- Slides by hand along a slicer's plastic board, carrying the pusher plates and the handle.
- Datum: x back from its front end, y from the centre line, z from the board's top.
- Board: 104 wide, up to 0.4 a side more when hot. Edge grooves 5 deep, z = -7.7 to -3.7, open at the rear, where the carriage is put on.
- Beside the board: base at z = -14.7.
- Front stops: faces at y = ±53 to ±61, up to z = -1.7; 250 N, at worst on one.
- Rear stop: a strip over the grooves out to y = ±51.
- Lowest blade: underside at z = 9.35, crossing above.
- Plate stack: two M6 screws at (23, -36) and (53, -15).
- Handle: sole 20 x 30 centred at (74, -12), M6 threads at y = -19.5 and -4.5.
- No grease; 82 °C rinse. 1,500 a year.

The same section runs the whole length, so the carriage is sawn from a 6061-T6 extrusion. All faces that run on the board are then milled from one zero.

The deck is 5.5 mm thick and passes 3.85 mm under the lowest blade. At 84 mm long it just holds the handle's sole. Screws come from below in countersinks 12.4 mm wide, which keep their heads off the board.

The cheeks stand 0.6 mm off the board's edges, enough for a hot board. They are 5 mm thick and 12 mm deep, 2.7 mm above the base, to meet the front stops on a tall face: about 42 mm² each, or 6 MPa if one takes 250 N.

The lips are 3.2 mm thick, with 0.4 mm above and below, and reach 4.2 mm into the grooves. They start 8 mm behind the front end and taper in at 30°. The carriage therefore already lies on the board when its lips have to find the grooves.

The part in CadQuery (millimetres):

```python
"""Carriage. Its front end is at x = STOP_X, so x here is the brief's x less 48; y and z are the brief's."""

from math import radians, tan
import cadquery as cq

M6_CLEAR = 6.6
STOP_X = -48
BOARD_W = 104
BOARD_T = 12.7
GROOVE_Z = 5
GROOVE_H = 4
CARRIAGE_T, CHEEK_T = 5.5, 5
CHEEK_H = 12  # deep, to meet the stop lugs with a wide face
CARRIAGE_L, LIP_REACH, LIP_PLAY = 84, 4.2, 0.4
LIP_SETBACK, LIP_TAPER, LIP_CUTTER_R = 8, 30, 5  # the carriage lies on the board's end before its lips must find the grooves
SIDE_PLAY = 0.6  # a side, between milled faces: room for a board warm from the wash
SINK_D = 12.4
CHEEK_Y, LIP_Y = BOARD_W / 2 + SIDE_PLAY, BOARD_W / 2 - LIP_REACH
LIP_Z = (GROOVE_Z - BOARD_T + LIP_PLAY, GROOVE_Z + GROOVE_H - BOARD_T - LIP_PLAY)
POSTS = [(-25, -36), (5, -15)]
HANDLE_FOOT_L = 20
HANDLE_SCREW_Y = 7.5
HANDLE_X, HANDLE_Y = STOP_X + CARRIAGE_L - HANDLE_FOOT_L / 2, -12
HANDLE_SCREWS = [(HANDLE_X, HANDLE_Y + side * HANDLE_SCREW_Y) for side in (-1, 1)]


def outline(corners):
    """A face through corners (x, y, radius)."""
    points = [corner[:2] for corner in corners]
    sketch = cq.Sketch().polygon(points + points[:1])
    for x, y, radius in corners:
        if radius:
            sketch.vertices(cq.selectors.NearestToPointSelector((x, y, 0))).fillet(radius).reset()
    return sketch


def mirrored(corners):
    return corners + [(-x, y, radius) for x, y, radius in reversed(corners)]


def carriage_section(stock=0):
    """Corners of the channel, with heights from the top of the board. As extruded it has stock on the faces that run."""
    inner, outer = CHEEK_Y - stock, CHEEK_Y + CHEEK_T
    low, high = LIP_Z[0] - stock, LIP_Z[1] + stock
    return mirrored([(inner, -stock, stock), (inner, high, stock), (LIP_Y, high, 0.5 + stock), (LIP_Y, low, 0.5 + stock), (inner, low, stock),
                     (inner, -CHEEK_H, 0.5 + stock), (outer, -CHEEK_H, 1), (outer, CARRIAGE_T, 3)])


start, reach = STOP_X + LIP_SETBACK, 2 * LIP_REACH
lead_in = [(STOP_X, CHEEK_Y, 0), (start, CHEEK_Y, LIP_CUTTER_R), (start + reach / tan(radians(LIP_TAPER)), CHEEK_Y - reach, 0)]
lead_in_cut = (
    cq.Workplane("XY")
    .placeSketch(outline([(x, -y, radius) for x, y, radius in lead_in] + lead_in[::-1]))
    .extrude(-CHEEK_H)
)
carriage = (
    cq.Workplane("YZ", origin=(STOP_X, 0, 0))
    .placeSketch(outline(carriage_section()))
    .extrude(CARRIAGE_L)
    .cut(lead_in_cut)
    # the screws go in from below: this plane faces down, with x and y swapped
    .copyWorkplane(cq.Workplane("YX"))
    .pushPoints([(y, x) for x, y in POSTS + HANDLE_SCREWS])
    .cskHole(M6_CLEAR, SINK_D, 90)
)

result = carriage
```
